The operator steers the machine by a handle on two bent stainless tubes. Each tube end needs a foot that screws to a flat face: the column at one end, the control head at the other. One design should serve all four places.

Datum: the centre of the foot. The tube is 19 mm in diameter and lies flat across the foot, level, along its full width. The neighbouring foot's centre is 38 mm to the side. The faces take M6 cap screws, heads 10 mm across, in line above and below the centre at ±16 mm.

With 100 N at the handle, about 500 mm from the column, one foot carries up to 25 N m that tries to peel it off the face. Hands touch it daily, and it stays unpainted. 80 a year.

The tube is stainless and stays bare, so the foot is 304 too, laser-cut and welded along both sides of the tube.

The width is 34 mm, which leaves 4 mm to the neighbour and gives a long weld. The height is 48 mm, so each hole's centre is 8 mm from the edge. The screws at ±16 mm keep their heads 1.5 mm clear of the tube, close enough for a short bending arm and still open to a hex key.

Under 25 N m the foot tips about its lower edge, 40 mm from the upper screw, which then pulls with about 630 N. The round tube touches the plate only along its middle, so at worst the plate bends from there: over 16 mm up to the screw, and over 24 mm down to the lower edge, which presses back with the same 630 N. Then 6 mm of plate sees about 74 MPa below the tube, just over a third of the yield strength of 304. The thickness also helps it stay flat when the tube is welded on. The holes are 6.6 mm, so four feet on two tubes can still find their threads.

CAD program (build123d, mm):

```python
"""Outrigger tab."""

from functools import cache
from build123d import *

CLEAR = {4: 4.5, 5: 5.5, 6: 6.6, 8: 9, 10: 11}
END_TAB = (34, 48, 6)
END_TAB_HOLES = [(0, -16), (0, 16)]
NZ = (0, 0, -1)
ON_FLOOR = (Align.CENTER, Align.CENTER, Align.MIN)


def rounded_box(w, h, r, wall=0):
    with BuildSketch() as sketch:
        RectangleRounded(w, h, r)
        if wall:
            RectangleRounded(w - 2 * wall, h - 2 * wall, r - wall, mode=Mode.SUBTRACT)
    return sketch.face()


def boss(at, along, d, length, mode=Mode.ADD):
    with Locations(Plane(at, z_dir=along)):
        Cylinder(d / 2, length, align=ON_FLOOR, mode=mode)


def hole(at, along, d, depth, lead=0.0):
    boss(at, along, d, depth, Mode.SUBTRACT)
    if lead:
        with Locations(Plane(at, z_dir=along)):
            Cone(d / 2 + lead, d / 2, lead, align=ON_FLOOR, mode=Mode.SUBTRACT)


def holes(spots, d, t, lead=0.0):
    """Through a plate that lies from z = 0 to t."""
    for x, y in spots:
        hole((x, y, t), NZ, d, t, lead)


def plate(size, r, *hole_sets):
    """A plate about the origin; each set is (places, diameter)."""
    with BuildPart() as part:
        extrude(rounded_box(size[0], size[1], r), size[2])
        for spots, d in hole_sets:
            holes(spots, d, size[2])
    return part.part


@cache
def make_outrigger_tab():
    return plate(END_TAB, 4, (END_TAB_HOLES, CLEAR[6]))


result = make_outrigger_tab()
```
